Necklaces hang from hooks inside a narrow compartment of a jewelry box, and their lower ends must not swing and tangle when the box is carried. This part catches them. Measured from the compartment's floor, the chains rest on their hooks at 238 mm, and the part's foot is fixed at 10 mm. Four hooks are spread over 87 mm, and the chains hang about 3.5 mm from the lined panel behind them. Closed chains are 35 to 40 cm round. The flat panel is 150 mm wide; another panel with the same fitting faces it 40 mm away, so stay within 18 mm of depth. The load is a few chains, and fingers reach in from above. With four in each box, that makes 80,000 a year.

A 35 cm chain hangs 175 mm, so it ends about 63 mm above the floor. A pocket 70 mm high with its foot at 10 has its mouth at 80, and even the shortest chain reaches in by some 17 mm. It is 130 mm wide, which gives the outer hooks about 20 mm each side and leaves panel showing round it.

I make it of cloth bonded to a stiff interlining, 0.5 mm thick in all, die-cut in one piece: soft on fine chains and cheap to fold. Plain cloth would be too limp to hold the mouth open. The front stands 10.5 mm off the panel. Both sides and the foot fold back over that depth and turn in by 10 mm, with mitred corners, to give a flat glue face. The mouth is hemmed 6 mm deep so that it doesn't fray, and stays about 8 mm open, with the chains' line inside it. At 11 mm overall, two facing pockets leave 18 mm between them.

The model, in CadQuery:

```python
"""Chain pocket.

The origin is the middle of the front's inner face, 45 mm above the compartment's floor; +y is up, and +z points to the panel.
"""

import math

import cadquery as cq

SKIN = 0.5
TURN_IN = 10  # cloth turned in against the panel
FIT = 0.2
POCKET = (130, 70, 10)
HEM = 6


def fold(length, reach, mitred=False, t=SKIN):
    """A flap of a sheet that lies under z = 0, folded up so that its inner face stands at y = 0."""
    length -= FIT * mitred
    s = t * math.sqrt(0.5)
    bend = (
        cq.Workplane("YZ")
        .moveTo(-t, -t)
        .threePointArc((-t + 2 * s, t - 2 * s), (t, t))
        .lineTo(0, t)
        .threePointArc((-t + s, t - s), (-t, 0))
        .close()
        .extrude(length / 2 - t, both=True)
    )
    if mitred:
        low = length / 2 - t
        high = low - (reach - t)
    else:
        low = high = (length - FIT) / 2
    flat = (
        cq.Workplane("XZ")
        .polyline([(-low, t), (low, t), (high, reach), (-high, reach)])
        .close()
        .extrude(-t)
    )
    return bend.union(flat)


def round_edge(flap, depth):
    """From the place of one fold to that of the next, round an edge of this depth."""
    return flap.rotate((0, 0, 0), (1, 0, 0), 90).translate((0, 0, depth))


def wrap(length, depth, turn_in=TURN_IN):
    """A flap that covers an edge and turns in on the back, mitred."""
    return fold(length, depth - SKIN).union(round_edge(fold(length, turn_in, mitred=True), depth))


def make_cover(size, top, left, bottom, right, t=SKIN):
    """A face with the given flap on each edge."""
    width, height, _ = size
    cover = cq.Workplane("XY").box(width - 2 * t, height - 2 * t, t).translate((0, 0, -t / 2))
    for i, (flap, across) in enumerate(zip((top, left, bottom, right), (height, width) * 2)):
        cover = cover.union(flap.translate((0, across / 2, 0)).rotate((0, 0, 0), (0, 0, 1), 90 * i))
    return cover


width, height, depth = POCKET
side = wrap(height, depth)

result = make_cover(POCKET, wrap(width - 2, 3 * SKIN, HEM), side, wrap(width, depth), side)
```
